On a motor armature, enamelled 0.315 mm wire is wound tightly over the front end of a steel core, and this part keeps it off the core's sharp edges and off the shaft. The core is 26 mm in diameter with 13 slots between parallel teeth 2 mm wide; each slot runs from radius 6.7 to 11.9 mm and opens outward through a 1.3 mm mouth, and its film liner stands 1 mm out of the core. From the core's face a 10 mm shaft collar runs 6 mm to the next part, the whole turns at 3,000 rpm inside magnets of 27 mm bore, the winding gets hot, and 3,000 are needed a year.

The wire needs cover on two surfaces, the core's face and the shaft collar, so the part is a thin star with a sleeve. Glass-filled PA6 of a V0 grade insulates, stays stiff under the wire's pull and moulds in thin walls.

The star is 1 mm thick and repeats the core's slots, so the liners pass straight through it. Its rim is 25.6 mm, which keeps it 0.2 mm inside the core's edge and clear of the magnets.

The sleeve ends 5.8 mm from the core's face, which leaves a gap of 0.2 mm to the next part, too narrow for the 0.315 mm wire. If it filled the whole 6 mm, a moulding only 0.1 mm too long would hold that part off the collar's end, where it must seat. Its wall is 1.1 mm, close to the star's thickness, so the moulding cools evenly. Both walls of the sleeve lean 1° toward its free end, where the bore is 10.1 mm and still slips over the collar. At its root the sleeve stays about 0.5 mm inside the bottoms of the slots.

The model, in FreeCAD:

```python
"""Front insulator."""

from math import cos, radians, sin, tan

import FreeCAD as App
import Part
from FreeCAD import Vector

DRAFT = 1
SLOTS, TOOTH_W, SLOT_ROOT_R, SLOT_TOP, SLOT_MOUTH, SLOT_CORNER = 13, 2, 0.8, 11.9, 1.3, 0.3
INSULATOR_D = 25.6
INSULATOR_T = 1
INSULATOR_L = 5.8  # 0.2 short of the collar's end, where the next part seats
SLEEVE_T = 1.1
FRONT_SLEEVE_BORE = 10.1
SLOT_HALF = 180 / SLOTS
SLOT_ROOT = (SLOT_ROOT_R + TOOTH_W / 2) / sin(radians(SLOT_HALF))


def slot_width(u):
    """Half the width of an armature slot, u from the axis."""
    return u * tan(radians(SLOT_HALF)) - TOOTH_W / 2 / cos(radians(SLOT_HALF))


def slot_shape(top):
    """An armature slot along +x, between parallel teeth, with a round root."""
    r = SLOT_ROOT_R
    u, w = SLOT_ROOT - r * sin(radians(SLOT_HALF)), r * cos(radians(SLOT_HALF))
    sides = Part.makePolygon([
        Vector(u, w, 0),
        Vector(top, slot_width(top), 0),
        Vector(top, -slot_width(top), 0),
        Vector(u, -w, 0),
    ])
    root = Part.Arc(Vector(u, -w, 0), Vector(SLOT_ROOT - r, 0, 0), Vector(u, w, 0)).toShape()
    return Part.Face(Part.Wire(sides.Edges + [root]))


def star(outside, bore):
    """A flat ring between two diameters, with the core's slots cut through it."""
    slot = slot_shape(SLOT_TOP).extrude(Vector(0, 0, INSULATOR_T))
    corners = [
        e for e in slot.Edges
        if abs(e.CenterOfMass.x - SLOT_TOP) < 1e-4 and abs(e.CenterOfMass.z - INSULATOR_T / 2) < 1e-4
    ]
    slot = slot.makeFillet(SLOT_CORNER, corners)
    mouth = Part.makeBox(2, SLOT_MOUTH, INSULATOR_T, Vector(SLOT_TOP - 0.5, -SLOT_MOUTH / 2, 0))
    slot = slot.fuse(mouth).removeSplitter()

    outline = Part.makeCylinder(outside / 2, INSULATOR_T)
    outline = outline.cut(Part.makeCylinder(bore / 2, INSULATOR_T))
    for i in range(SLOTS):
        outline = outline.cut(slot.rotated(Vector(0, 0, 0), Vector(0, 0, 1), i * 360 / SLOTS))
    return outline


rim = INSULATOR_D
bore = FRONT_SLEEVE_BORE

lean, inside, outside = INSULATOR_L * tan(radians(DRAFT)), bore / 2, bore / 2 + SLEEVE_T
sleeve = Part.makeCone(outside + lean, outside, INSULATOR_L)
sleeve = sleeve.cut(Part.makeCone(inside + lean, inside, INSULATOR_L))
piece = star(rim, bore + SLEEVE_T).fuse(sleeve).removeSplitter()

result = piece
Part.show(result)
```
